This swinging cover throttles a grill's chimney, a round tube 70 mm outside with a 1 mm wall. It turns on an M6 stud 47 mm behind the chimney's axis; the stud stands in a lug whose top is flush with the chimney's rim. A spring on the stud presses the cover down with about 33 N. The cook moves it from the front with a gloved finger, and it must stay where it is left, also when the lid that carries the chimney is tipped open. Hot smoke passes below it and rain falls on top. One is fitted to each grill, 20,000 a year.

A flat plate sliding on the rim needs no seal and no second bearing. It is 1 mm DC01, stamped in a progressive die, tumbled and coated with heat-resistant paint.

The disc is 78 mm across, 4 mm past the tube all round, which covers the play of the 6.4 mm hole on its stud. An arm 24 mm wide joins it to the pivot. Turned by about 105°, the disc leaves the bore quite free.

At the front a tab 20 mm wide stands up 18 mm, set 6 mm beyond the disc, so a gloved finger can push it from either side.

The plate weighs about 45 g, so with the lid tipped it pulls with at most 21 Nmm about the stud. Friction under 33 N, at a coefficient of 0.2 and 8 mm radius, holds 53 Nmm.

The part in OpenSCAD (millimetres):

```openscad
// Chimney cap.

$fn = 96;

SHEET = 1.0;
CHIMNEY_D = 70;
CAP_PIVOT = 47;
ARM_W = 24;
PIVOT_R = 3.2;
TAB_W = 20;
TAB_H = 18;

reach = CHIMNEY_D / 2 + 4;
front = -CAP_PIVOT - reach - 6;
eps = 0.01;

function arc(c, r, a0, a1, n = $fn / 4) =
    [for (i = [0 : n]) let (a = a0 + (a1 - a0) * i / n)
        c + r * [cos(a), sin(a)]];

module cap() {
    linear_extrude(SHEET)
        hull() {
            circle(d = ARM_W);
            translate([0, -CAP_PIVOT]) circle(d = ARM_W);
        }
}

module disc() {
    translate([0, -CAP_PIVOT, 0])
        cylinder(r = reach, h = SHEET, $fn = 192);
}

module pivot_hole() {
    translate([0, 0, -eps])
        cylinder(r = PIVOT_R, h = SHEET + 2 * eps);
}

// Folded sheet, centred on the plane.
module tab() {
    bend = [front + 2 * SHEET, 2 * SHEET];

    rotate([90, 0, 90])
        linear_extrude(TAB_W, center = true)
            polygon(concat(
                [[front, TAB_H]],
                arc(bend, 2 * SHEET, 180, 270),
                [[-CAP_PIVOT, 0], [-CAP_PIVOT, SHEET]],
                arc(bend, SHEET, 270, 180),
                [[front + SHEET, TAB_H]]
            ));
}

union() {
    difference() {
        union() {
            cap();
            disc();
        }
        pivot_hole();
    }
    tab();
}
```
